A high-voltage vacuum capacitor has a tubular alumina insulator with a heavy copper end plate some way above it. This part is the vacuum wall between the two. Heights count from the insulator's flat end.

- Insulator: end face from 160.9 to 174 mm diameter, with a centring pilot 160.9 mm across and 1.5 mm high. The joint is made at 850 °C.
- End plate: its flange is 160.9 mm across and 3 mm thick, with a 0.3 mm chamfer on the lower edge. Its underside must rest at 65 mm.
- The air pushes the plate down with 2,060 N.
- Closing seal: a copper ring, 160.6 mm outside, stands on the flange with its 2 mm rim ending at 77 mm. The seal there is made last, with local heat only.
- A rubber guard limits the outside to 164.5 mm beside the insulator.
- Baked at 400 °C; high vacuum inside. 300 a year.

The part must seal to ceramic, carry a plate and take a weld, so its wall changes along its length. OFHC copper suits brazing and vacuum. Drawn tube, turned at both ends, wastes little metal.

The body is 164 mm outside with a 2.5 mm wall. The lowest 8 mm is bored to 161 mm, which centres on the pilot with 0.1 mm of play when cold. At 850 °C the copper has outgrown the alumina by about 1.6 mm across this bore, so the play is then about 1.7 mm, and a jig must hold the can central until the braze sets. The bore also leaves a 1.5 mm foot that can yield as copper shrinks more than alumina after brazing.

At 65 mm the bore steps from 159 to 161 mm. Inside the flange's chamfer this ledge bears over a width of 0.65 mm, or 326 mm²; 2,060 N then gives 6.3 MPa.

The last 6 mm is turned down to 163 mm outside. That leaves a 1 mm lip, flush with the ring's rim, which melts before much heat runs down the can.

The part in OpenSCAD (millimetres):

```openscad
// Upper can.

$fn = 360;

CAN_D = 164;
CAN_H = 77;
// bored at both ends: a ledge for the plate, a thin foot for the ceramic
CAN_BORE = 159;
CAN_SEAT = 161;
FOOT_H = 8;
// thinned for the closing weld
LIP_D = 163;
LIP_H = 6;
WELD_RING_H = 9;
FLANGE_H = 3;
LEDGE_DEEP = WELD_RING_H + FLANGE_H;

eps = 0.01;

difference() {
    union() {
        cylinder(d = CAN_D, h = CAN_H - LIP_H);
        cylinder(d = LIP_D, h = CAN_H);
    }
    translate([0, 0, -eps])
        cylinder(d = CAN_BORE, h = CAN_H + 2 * eps);
    translate([0, 0, CAN_H - LEDGE_DEEP])
        cylinder(d = CAN_SEAT, h = LEDGE_DEEP + eps);
    translate([0, 0, -eps])
        cylinder(d = CAN_SEAT, h = FOOT_H + eps);
}
```
